A telescopic mast needs a guide at the foot of its inner tube, which also ends the stroke. The inner tube is 40 mm outside and slides in an anodised tube of 46 mm bore.

Datum: the inner tube's lower end, flush with your part's. With the mast down, the underside of the fixed top bush is 576 mm above it; the stroke must end at 500 mm against that bush, which has a 40.3 mm bore. Two opposite M4 countersunk screws, 12 mm up, pass through your part and the tube into a nut inside. The tube is countersunk in line with your part, 5.3 mm wide at its outside. The nut has a 44 mm flange, chamfered by 0.5 mm, which lies under the lower ends of both and pushes them up. The screws' heads mustn't touch the outer bore.

A push on the raised head presses the lower end of your part sideways with about 1.5 kN. The lift can drive into the stop with 440 N. There is no lubrication, and some damp. Sixty a year are needed.

One sleeve does both jobs. Its height follows from the stroke: 576 - 500 = 76 mm. The same length puts its lower end far below the bush when the mast is up, which keeps the side force down.

Acetal slides dry on anodised aluminium and hardly swells in damp. I turn it from tube. The outside is 45.5 mm, 0.25 mm clear of the bore all round; the inside is 40.2 mm, to slip over the inner tube. The 440 N stop load on about 215 mm² of end face, inside its chamfers, is 2 MPa. At the lower end the nut's flange bears on only about 119 mm², which makes 3.7 MPa, still far below acetal's yield of about 65 MPa.

The wall is only 2.65 mm, too thin to hold a screw head. The two holes are therefore countersunk right through, so the heads seat on the metal tube underneath and plastic creep can't loosen them. They are cut deep enough for the heads' rims to stay 0.4 mm below the sliding face.

The model, in CadQuery:

```python
"""Ram ring."""

import cadquery as cq

MAST_BORE = 46
RAM_D = 40
LIFT_STROKE = 500
MAST_ENDS = (520, 1112)
RAM_ENDS = (536, 1131)
RAM_RING_H = MAST_ENDS[1] - RAM_ENDS[0] - LIFT_STROKE
NUT_SCREW_Z = 12
RAM_RING_D, RAM_SCREW_SUNK = MAST_BORE - 0.5, 0.8
CLEAR = {3: 3.4, 4: 4.5, 5: 5.5, 6: 6.6, 8: 9, 10: 11, 12: 13}  # ISO 273 clearance holes


def countersunk(body, plane, d, depth, sunk=0):
    """Clearance hole and seat for an ISO 10642 head, which lies by sunk + 0.1 under the surface."""
    start = cq.Workplane(plane).workplane(offset=0.5)
    seat_d = 2 * (1.12 * d + 0.6 + sunk)
    return body.copyWorkplane(start).cskHole(CLEAR[d], seat_d, 90, depth=depth + 0.5)


ring = (
    cq.Workplane("XY")
    .circle(RAM_RING_D / 2)
    .circle((RAM_D + 0.2) / 2)
    .extrude(RAM_RING_H)
    .edges("%CIRCLE")
    .chamfer(0.5)
)
for side in (1, -1):
    plane = cq.Plane(origin=(side * RAM_RING_D / 2, 0, NUT_SCREW_Z), xDir=(0, 0, 1), normal=(side, 0, 0))
    ring = countersunk(ring, plane, 4, 4, RAM_SCREW_SUNK)

result = ring
```
